Design the core of a dosing shaft that pushes dry mortar forward and drives a second shaft ahead of it. A screw and blades get welded on.

Datum is the mouth of the driving dog. Its bore is 40 mm, 70 mm deep. A 12.5 mm slot across it has its floor 36 mm behind the mouth and takes a 12 mm pin; an M10 retaining bolt crosses at right angles to the slot, 52 mm behind the mouth. There is no other bearing.

The driven shaft's claw has its mouth 620 mm ahead, bored 42 mm and 60 mm deep, with a lead-in of 48 mm. Its slot floor, 30 mm in, rests against a second 12 mm pin parallel to the first. At assembly the claw may hang 15 mm off the axis. Torque is 282 N m at 254 rpm. Dusty, damp at the front; 300 a year.

With one support at the rear, stiffness and a good fit come first. I take 40 mm bright bar in S355, 745 mm long. The rear 72 mm are turned to 39.9 mm, so the pilot goes 67 mm into the bore with 0.1 mm of play and its shoulder stays outside.

Both 12 mm pin holes are placed so that the pins lie on their slots' floors and pass thrust as well as torque: 37 mm and 711 mm from the rear end. A pin hole is the weakest section in torsion, at about 30 MPa nominal. The hole for the M10 bolt is 12 mm, so that the bolt only retains and the pin drives.

The front tapers from 40 to 16 mm over 22 mm. An 8 mm tip radius inside a 24 mm lead-in finds the claw from 16 mm off the axis. Sawn, turned and cross drilled, it is straightened after welding and painted with the pilot masked.

CAD program (CadQuery, mm):

```python
"""Dosing core. Stands out from the dog, so that the screw runs clear of its barrel; its pointed nose finds the mixing shaft's claw.
z runs forward from the core's rear end, which sits 67 mm behind the dog's mouth; the places named X count rearward along the shafts."""

import cadquery as cq

PLATE = 8
THICK = 12
HOPPER_T = 4
REAR_X = 290
MOTOR_PLATE_X = REAR_X + HOPPER_T + PLATE
HOUSING_T = 34
MOTOR_X = MOTOR_PLATE_X + THICK + HOUSING_T  # rear end of the dog; its mouth is DOG_L ahead
DOG_L = 160
DOG_SLOT = 36
DOG_BOLT = 52
DOG_SEAT = 67
CORE_D, PILOT_D, CORE_REAR, CORE_FRONT = 40, 39.9, MOTOR_X - DOG_L + DOG_SEAT, -490
NOSE_D = 16
NOSE_L = 22
PIN_D = 12
CLAW_X = -432
CLAW_SLOT = 30


def drill(plane, d, *places):
    """Through holes, square to the plane."""
    return cq.Workplane(plane).pushPoints(places).circle(d / 2).extrude(CORE_D, both=True)


def turned(*profile):
    """A round piece about z from (diameter, z) points."""
    return (
        cq.Workplane("XZ")
        .polyline([(d / 2, z) for d, z in profile])
        .close()
        .revolve(360, (0, 0, 0), (0, 1, 0))
    )


CORE_L, PILOT_L = CORE_REAR - CORE_FRONT, DOG_SEAT + 5
PIN_X = [MOTOR_X - DOG_L + DOG_SLOT - PIN_D / 2, CLAW_X - CLAW_SLOT + PIN_D / 2]  # each pin lies on its slot's floor and passes the thrust on

result = (
    turned((0, 0), (PILOT_D - 4, 0), (PILOT_D, 2), (PILOT_D, PILOT_L), (CORE_D, PILOT_L), (CORE_D, CORE_L - NOSE_L), (NOSE_D, CORE_L), (0, CORE_L))
    .cut(drill("YZ", PIN_D, *[(0, CORE_REAR - x) for x in PIN_X]))
    .cut(drill("XZ", 12, (0, DOG_SEAT - DOG_BOLT)))
)
```
